A drone's flight controller has to be kept from the rotors' vibration, which reaches 115 Hz, so it rides on a carrier of its own above four silicone mounts. The mounts are 8 mm across, with M3 threads at (±28, ±32) mm from the carrier's centre, and leave 10 mm underneath, of which a display module on the deck takes 6 mm, from x = -18 to 18 and y = -21 to 5 mm; the controller, 44 x 60 x 14 mm and 38 g, sits on top, with M3 threads 6 mm deep in its base at (±15.25, ±15.25). Mass should be kept low, the carrier works under a cover in dry air, and 30 are made a year.

With 38 g to carry, stiffness comes easily and weight is what remains to be saved. I laser-cut the carrier from 1.5 mm 6061 sheet, then tumble it.

The outline is 66 x 74 mm, 5 mm beyond the mounts' centres, so that each 8 mm mount has its full face covered. All eight screw holes are 3.4 mm. The controller's screws enter from below, two of them over the display module; button heads, 1.65 mm high, leave over 2 mm there.

Between them I open a 26 mm hole in the middle, two 40 x 11 mm windows at the ends and two 8 x 46 mm windows at the sides. This brings the plate from about 19 g to 11 g. At least 4 mm of metal stays between each controller screw's hole and the nearest window, and 4 mm along the outer edges, so the plate remains a closed frame from mount to mount.

The model, in CadQuery:

```python
"""Controller plate."""

import cadquery as cq

SHEET = 1.5
M3_CLEAR = 3.4
SIDES = (1, -1)
DAMPERS = [(a * 28, b * 32) for a in SIDES for b in SIDES]
CONTROLLER_SCREWS = [(a * 15.25, b * 15.25) for a in SIDES for b in SIDES]


def window(points, size, corner):
    return (
        cq.Workplane("XY")
        .pushPoints(points)
        .rect(*size)
        .extrude(SHEET)
        .edges("|Z")
        .fillet(corner)
    )


plate = (
    cq.Workplane("XY")
    .rect(2 * DAMPERS[0][0] + 10, 2 * DAMPERS[0][1] + 10)
    .extrude(SHEET)
    .edges("|Z")
    .fillet(5)
    .faces(">Z")
    .workplane(origin=(0, 0, SHEET))
    .pushPoints(DAMPERS + CONTROLLER_SCREWS)
    .hole(M3_CLEAR)
    .pushPoints([(0, 0)])
    .hole(26)
    .cut(window([(0, s * 27) for s in SIDES], (40, 11), 4))
    .cut(window([(s * 25, 0) for s in SIDES], (8, 46), 3))
)

result = plate
```
